A sprung rod keeps each track pod of our vehicle near level. Design the block through which the rod slides, and which passes the springs' push to the pod.

Take the rod's axis as datum. The rod is a long steel eye bolt, 10 mm thick and threaded M10 all along the part that slides in the block, and moves 22 mm each way. A compression spring, 30 mm outside, sits round it on either side of the block and bears on it directly; the faces the springs press on are to be 20 mm apart. The harder one pushes with about 410 N at full travel. The pod's lug is a plate whose near face is 24 mm from the rod's axis, parallel to it. A shoulder screw with 13 mm of M8 thread comes through the lug, square to the rod, and the block must swing on it as the pod rocks. It works in mud; 120 a year.

The springs decide the size. To seat a 30 mm coil fully, each face has to reach at least 15 mm from the rod all round. So the block is 32 mm wide, and runs from 16 mm on the far side of the rod to 24 mm on the near side, where it meets the lug. That is flat bar sawn to 40 mm, with no milling. It is 6061-T6, anodised, since mud would soon rust a bare steel slide.

The rod's hole is 10.2 mm, so it slides with a little play, and 20 mm long, which guides it well enough for a short stroke. But the crests of the rod's thread rub in it, and with mud between them they will wear it wider, anodised or not. Check the play at each service, and change the block once the hole has worn to 11 mm.

The M8 hole enters from the lug's face and is tapped 15 mm deep, 2 mm more than the screw needs. The screw's end stays about 6 mm clear of the rod's hole, so it can't jam the rod. The tap drill runs on into that hole, which gives the chips a way out.

CAD program (CadQuery, mm):

```python
"""Swivel. The rod runs along x; the pivot screw enters from +z."""

import cadquery as cq

PITCH = {3: 0.5, 4: 0.7, 5: 0.8, 6: 1, 8: 1.25, 10: 1.5, 12: 1.75}  # ISO 261 coarse
SWIVEL = (20, 32, 40)
SWIVEL_FACE = 24
SWIVEL_THREAD = 15
ROD_HOLE = 10.2
ON_BASE = (True, True, False)


def tap_drill(size):
    return round(size - PITCH[size] + 0.01, 1)


swivel = (
    cq.Workplane("XY", origin=(0, 0, SWIVEL_FACE - SWIVEL[2]))
    .box(*SWIVEL, centered=ON_BASE)
    .faces(">X")
    .workplane(origin=(0, 0, 0))
    .hole(ROD_HOLE)
    .faces(">Z")
    .workplane(origin=(0, 0, 0))
    .cboreHole(tap_drill(8), 8, SWIVEL_THREAD, depth=SWIVEL_FACE)
)

result = swivel
```
